At each side of a fold-down cabinet door, a folding stay hangs from a pivot on the cabinet's front, and this part (800 a year) carries that pivot: a 5 mm shoulder screw with 3.3 mm of grip and a head 8 mm across, its axis parallel to the door's hinge and 7.5 mm out from the front face. With someone leaning on the open door the stay pulls with 1,100 N, 48° below the horizontal, in a plane 1.8 mm outside the part's pivot face. Two M4 screws, 26 mm apart and 8 mm inward from that face, go into a tapped steel plate; the shut door leaves 17 mm of depth, and a gasket begins 21 mm inward.

A pivot that stands off a flat face calls for an angle, and a section of 20 x 15 x 3 mm, 38 mm long, fits the room. Stock angle in 304 stainless, sawn and drilled, will not do: its rolled root has a radius of about 3.5 mm, which fouls the pivot screw's head, and 304 is too weak, as the sum below shows. The bracket is instead milled from 17-4PH stainless bar, aged to H1150, with a root radius of at most 0.5 mm, which just clears that head. This needs no bending tool either. Being symmetrical about its middle, it suits either side of the door.

The 15 mm leg leaves 2 mm to the shut door. At 7.5 mm out, the pivot screw's head clears the 3 mm foot by 0.5 mm. The pivot hole is 5.1 mm, a running fit on the shoulder.

The outward share of the pull is 1,100 x cos 48° = 740 N. On a 9.8 mm arm to the screw line, it bends the foot's net section, 29 x 3 mm, to 740 x 9.8 / 43.5 = 167 MPa, below the 205 MPa at which 304 yields. But the downward share, 1,100 x sin 48° = 820 N, acts 7.5 mm out and tips the bracket, which puts 820 x 7.5 / 26 = 237 N more on the upper screw. This comes through the middle of the leg, 6.5 mm from the screw line. The upper half of the foot then sees (370 x 9.8 + 237 x 6.5) / 21.75 = 238 MPa, 16% more than 304 bears before it yields. 17-4PH aged to H1150 yields at 725 MPa and carries this; the first brackets still need a load test. The part is tumbled to round its edges, since hands pass close by.

The model, in build123d:

```python
"""Stay bracket, milled from 17-4PH stainless bar, aged to H1150.

The cabinet's front face is z = 0, and z points out of the cabinet. The pivot face is y = 0, and y points inward.
x runs along the cabinet's height, from the middle of the bracket.
"""

from build123d import *

FRONT = (1, 0, 0)
REAR = (-1, 0, 0)
RIGHT = (0, 1, 0)
UP = (0, 0, 1)
SIDES = (-1, 1)
CUT = Mode.SUBTRACT
CLEAR = {2.9: 3.2, 3: 3.4, 3.5: 4, 4: 4.5, 4.2: 4.5, 4.8: 5.5, 5: 5.5, 6: 6.6, 8: 9, 12: 13.5}  # hole for each screw
STAY_TOP = (7.5, 325)
LINK_T = 3
PIVOT_HOLE = 5.1
STAY_ANGLE = (20, 15, LINK_T, 38)
ROOT_R = 0.5  # at most, to clear the pivot screw's head
STAY_FIXINGS = [(s * 13, 8, 0) for s in SIDES]


def on(point, way=UP, along=None):
    """A place whose z points along way."""
    return Plane(point, along or (RIGHT if way in (FRONT, REAR) else FRONT), way).location


def slab(x, y, z, mode=Mode.ADD):
    """A box between two values on each axis."""
    with Locations(tuple(sum(span) / 2 for span in (x, y, z))):
        Box(*(abs(b - a) for a, b in (x, y, z)), mode=mode)


def about(middle, size):
    return middle - size / 2, middle + size / 2


def holes(points, way, d, reach=8):
    with Locations(*[on(p, way) for p in points]):
        Cylinder(d / 2, 2 * reach, mode=CUT)


def angle_section(w, h, wall, length):
    with BuildPart() as bar:
        slab(about(0, length), (0, w), (0, wall))
        slab(about(0, length), (0, wall), (0, h))
    return bar.part


with BuildPart() as bracket:
    add(angle_section(*STAY_ANGLE))
    fillet(bracket.edges().filter_by(Axis.X).sort_by_distance((0, LINK_T, LINK_T))[0], ROOT_R)
    holes(STAY_FIXINGS, UP, CLEAR[4])
    holes([(0, 0, STAY_TOP[0])], RIGHT, PIVOT_HOLE, LINK_T)

result = bracket.part
```
